- Closes the filler of a 10-litre pesticide tank on a drone; opened at every refill with gloved hands.
- Datum: the base of the filler neck.
- Neck: HDPE, outside thread 117 mm x 3 mm, 22 mm high, with a 136 mm flange 3 mm thick at its foot.
- Gasket: foam ring, 117.5 mm outside, 7 mm wide and 3 mm thick, to be squeezed by 1 mm on the neck's end. It must stay in the cap.
- Vent valve: rubber, with a 3 mm stem that holds in a panel 1.3 mm thick, a 4.2 mm head 1 mm high above it, and a 15 mm skirt inside that covers the air holes.
- The valve lets air in at 5 mbar of suction, as the tank empties, and limits pressure to 30 mbar.
- Sun, 45 °C and solvents.
- 500 a year.

Pressure is small: 0.003 N/mm² over a 117 mm circle lifts the cap with about 32 N. Chemicals and gloves decide the design. HDPE is what the neck is made of and stands the spray.

A mould that unscrews itself from the thread would be dear for 500 a year. I mould the cap plain, then bore it and cut the thread on a lathe. The same set-up cuts a relief behind the thread. The gasket is slightly larger than the thread, springs into that relief and stays there when the cap comes off. A small step under the roof bites into it.

The cap is 123 mm across and 22 mm high, with twelve shallow flutes for the fingers. The 3.5 mm roof is dished by 1.2 mm inside. A 1 mm recess on top sinks the valve's head and leaves the 1.3 mm that its stem needs. Two 1.5 mm air holes lie under the skirt.

CAD program (CadQuery, mm):

```python
"""Filler cap. z = 0 is its mouth, 5.5 mm above the base of the neck when shut; the roof is up."""

import math
import cadquery as cq

DRAFT = 1  # mouldings


def tan(angle):
    return math.tan(math.radians(angle))


NECK_THREAD = (117, 3)
CAP_MOUTH = 3
CAP_STEP = 0.3
CAP_D, CAP_H, CAP_T, CAP_FLUTES, CAP_FLUTE, CAP_DISH = 123, 22, 3.5, 12, (24, 1.3), 1.2
GASKET_W = 7
VENT_D = 3
VENT_RECESS = (5.5, 1)
VENT_HOLES = (4.5, 1.5)


def turned(*points):
    """A body of revolution about z through (radius, z) points."""
    return cq.Workplane("XZ").polyline(points).close().revolve(360, (0, 0, 0), (0, 1, 0))


def cap_body(*bore):
    land, roof = NECK_THREAD[0] / 2 - GASKET_W, CAP_H - CAP_T
    cap = turned(
        (0, CAP_H),
        (CAP_D / 2 - 1.9, CAP_H),
        (CAP_D / 2 - 0.4, CAP_H - 1.5),
        (CAP_D / 2, 0),
        (NECK_THREAD[0] / 2 + 0.7, 0),
        (NECK_THREAD[0] / 2 + 0.5, CAP_MOUTH),
        *bore,
        (land, roof),
        (land - 1, roof + CAP_DISH),
        (0, roof + CAP_DISH),
    )
    flute = cq.Solid.makeCone(CAP_FLUTE[0] / 2, CAP_FLUTE[0] / 2 + CAP_H * tan(DRAFT), CAP_H)
    flutes = (
        cq.Workplane("XY")
        .polarArray(CAP_D / 2 + CAP_FLUTE[0] / 2 - CAP_FLUTE[1], 180 / CAP_FLUTES, 360, CAP_FLUTES)
        .eachpoint(lambda loc: flute.moved(loc))
    )
    return (
        cap.cut(flutes)
        .faces(">Z").workplane(origin=(0, 0, CAP_H))
        .cboreHole(VENT_D, VENT_RECESS[0], VENT_RECESS[1])
        .faces(">Z").workplane(origin=(0, 0, CAP_H))
        .polarArray(VENT_HOLES[0], 0, 360, 2)
        .hole(VENT_HOLES[1])
    )


major, roof = NECK_THREAD[0] / 2, CAP_H - CAP_T

result = cap_body((major, CAP_MOUTH), (major, roof - CAP_STEP), (major - 2, roof - CAP_STEP), (major - 2, roof))
```
